Rubber-sheathed leads to a moving camera head can come to lie on two fixed cross rods, and would chafe there as the head rises and sinks. Each rod is 8 mm in diameter and 120 mm long between two plates. We want a freely turning surface over its whole length, one that lets two leads move by different amounts. The nearest other part is 14 mm from the rod's axis. Loads are only the weight and stiffness of 7 mm cables, but there is grit and water, and no one will grease it. We build 25 crawlers a year with two such rods on each.

Three short tubes on each rod let neighbouring leads move independently. They also make the bore easy: 39.8 mm is about five diameters deep, where a single tube would need nearly fifteen.

The bore is 8.2 mm, loose enough on an 8 mm rod to turn with grit and without grease. The outside is 10.5 mm, a bar size, so only bore and ends are cut. That leaves a wall of 1.15 mm, ample for a cable's weight. Three lengths of 39.8 mm leave 0.6 mm of end play between the plates.

Stainless 303 machines freely and needs no coating that a moving lead could wear off. The edges are broken by 0.3 mm and the pieces tumbled, so nothing cuts a sheath.

The part in build123d (millimetres):

```python
"""Roller."""

import math
from collections import namedtuple
from build123d import *

RING_LEAD = 0.6
Turned = namedtuple("Turned", "outside inside grooves recesses threads edge start leads", defaults=[(), (), (), (), 0.5, 0, ()])


def stepped(steps, start, edge, outward, leads=()):
    """One wall of a turned section as (r, z), its outside corners chamfered."""
    points, z0 = [], start
    for k, (d, z1) in enumerate(steps):
        for z, other, way in ((z0, k - 1, 1), (z1, k + 1, -1)):
            rise = (d - steps[other][0]) / 2 * outward if 0 <= other < len(steps) else math.inf
            size = min(RING_LEAD if d in leads else edge, rise * 0.6, (z1 - z0) * 0.3) if d and rise > 0.25 else 0
            run = size / math.tan(math.radians(20)) if d in leads else size
            points += [(d / 2 - outward * size, z), (d / 2, z + way * run)][::way] if size else [(d / 2, z)]
        z0 = z1
    return [p for k, p in enumerate(points) if not k or math.dist(p, points[k - 1]) > 1e-6]


def walls_of(t):
    return stepped(t.outside, t.start, t.edge, 1), stepped(t.inside or [(0, t.outside[-1][1])], t.start, t.edge, -1, t.leads)


def section_of(t):
    """The half section of a turned piece."""
    outside, inside = walls_of(t)
    with BuildSketch(Plane.XZ) as section:
        Polygon(*outside, *reversed(inside), align=None)
        for d, z0, z1 in t.grooves:
            with Locations((d / 2, z0)):
                Rectangle(50, z1 - z0, align=Align.MIN, mode=Mode.SUBTRACT)
        for d, z0, z1 in t.recesses:
            with Locations((0, z0)):
                Rectangle(d / 2, z1 - z0, align=Align.MIN, mode=Mode.SUBTRACT)
    return section.sketch


SIDE_X = 60
ROD_D = 8
ROLLER_D = 10.5
ROLLERS = 3
ROLLER_PITCH = 2 * SIDE_X / ROLLERS
ROLLER = Turned([(ROLLER_D, ROLLER_PITCH - 0.2)], [(ROD_D + 0.2, ROLLER_PITCH - 0.2)], edge=0.3)

with BuildPart() as roller:
    revolve(section_of(ROLLER), Axis.Z)

result = roller.part
```
